Current, gas and wire reach a robot's welding nozzle through one bent neck.

Datum: floor of the torch body's socket, its axis pointing down.
- Socket: brass, 16.1 mm bore, 12 mm deep; the joint carries the current
- Clamp ring and nut: fitted from the nozzle end over the bend, and seated on the 12 mm below the socket
- Far end: 104.6 mm down, 17.8 mm aside, tilted 22°; it takes a tip holder with an M12 × 1 stub 9 mm long and a 16 mm shoulder
- Insulating sleeve with a 16 mm bore over the outside
- Inside: a 4.5 mm wire liner, with shielding gas round it
- 350 A at 50% duty, next to the arc
- 1,000 a year, plus spares

Copper carries both the current and the arc's heat, and bends cold, so I use thick copper tube, 16 mm outside and 11 mm inside. At half duty 350 A heats like 247 A. Over the tube's 106 mm² that is 2.3 A/mm², and over the 88 mm² left at the thread 2.8. Round the liner 79 mm² stay open for gas.

One bend of 22° on an 80 mm radius reaches the end point. It stretches the outer side by 8 / 80 = 10%, which soft copper takes, and the wire liner follows it easily. Above the bend 45 mm stay straight, more than the 24 that socket, ring and nut need. Below it 32 mm stay straight for the thread, which is 12 mm deep. The upper end is silver brazed into the socket.

The part in build123d (millimetres):

```python
"""Torch neck."""

from typing import NamedTuple
from build123d import *

PITCH = {3: 0.5, 4: 0.7, 5: 0.8, 6: 1, 8: 1.25, 10: 1.5, 12: 1.75, 14: 2}  # ISO 261
NECK_D, NECK_BORE, NECK_R, NECK_ANGLE, NECK_RUN = 16, 11, 80, 22, (45, 32)
X, Y, Z = Vector(1, 0, 0), Vector(0, 1, 0), Vector(0, 0, 1)


def facing(at, out, across=None):
    """The plane through a point that looks along out."""
    return Plane(Vector(at), across or (Y if abs(Vector(out).X) > 0.9 else X), Vector(out))


def place(at, out=Z, across=None):
    return facing(at, out, across).location


def spot(frame, *point):
    return (frame * Pos(*point)).position


def way(frame, direction):
    return spot(frame, *direction) - frame.position


def turned(profile, at=(0, 0, 0), out=Z):
    """A solid of revolution from corners (r, height) or (r, height, fillet)."""
    plane = facing(at, out)
    with BuildPart(mode=Mode.PRIVATE) as solid:
        with BuildSketch(Plane(plane.origin, plane.x_dir, -plane.y_dir)) as half:
            Polygon(*[p[:2] for p in profile], align=None)
            for r, height, radius in (p for p in profile if len(p) > 2):
                fillet(half.vertices().sort_by_distance((r, height, 0))[0], radius)
        revolve(axis=Axis(plane.origin, plane.z_dir))
    return solid.part


def cut(*tools):
    if tools:
        add(list(tools), mode=Mode.SUBTRACT)


class Holes(NamedTuple):
    """Drilled holes from their mouths; thread is the tapped depth of a metric thread d."""
    name: str
    spots: list
    out: Vector
    d: float
    depth: float
    thread: float = 0
    reamed: bool = False
    pointed: bool = False  # ends in the drill's cone
    fine: float = 0  # pitch, if not the coarse one

    @property
    def pitch(self):
        return self.fine or PITCH[self.d]

    @property
    def drill(self):
        return round(self.d - self.pitch + 0.01, 1) if self.thread else self.d

    def cutters(self):
        r, core = self.d / 2, self.drill / 2
        foot = [(r, -self.thread), (core, -self.thread), (core, -self.depth)] if 0 < self.thread < self.depth else [(r, -self.depth)]
        hole = turned([(0, 1), (r, 1), *foot, (0, -self.depth - 0.6 * r * self.pointed)])
        return [Plane(Vector(p), z_dir=self.out).location * hole for p in self.spots]


def machine(features):
    for feature in features:
        if not isinstance(feature, Holes):
            cut(*feature.cutters())
    cut(*[tool for feature in features if isinstance(feature, Holes) for tool in feature.cutters()])


NECK_THREAD = 12


def along_neck(d, bore, top=0, beyond=0):
    """A tube on the neck's centre line, from top to beyond its end."""
    with BuildPart() as neck:
        with BuildLine(Plane.XZ):
            Line((0, top), (0, -NECK_RUN[0]))
            bend = CenterArc((-NECK_R, -NECK_RUN[0]), NECK_R, 0, -NECK_ANGLE)
            Line(bend @ 1, bend @ 1 + (bend % 1) * (NECK_RUN[1] + beyond))
        with BuildSketch(Plane.XY.offset(top)):
            Circle(d / 2)
            Circle(bore / 2, mode=Mode.SUBTRACT)
        sweep()
    return neck.part


def on_neck(angle):
    """The neck's section that far round its bend, looking toward the nozzle."""
    return Pos(-NECK_R, 0, -NECK_RUN[0]) * Rot(0, angle, 0) * place((NECK_R, 0, 0), -Z)


NECK_END = on_neck(NECK_ANGLE) * Pos(0, 0, NECK_RUN[1])
blank = along_neck(NECK_D, NECK_BORE)
features = [Holes("thread", [NECK_END.position], way(NECK_END, Z), NECK_THREAD, NECK_THREAD)]

with BuildPart() as piece:
    add(blank)
    machine(features)

result = piece.part
```
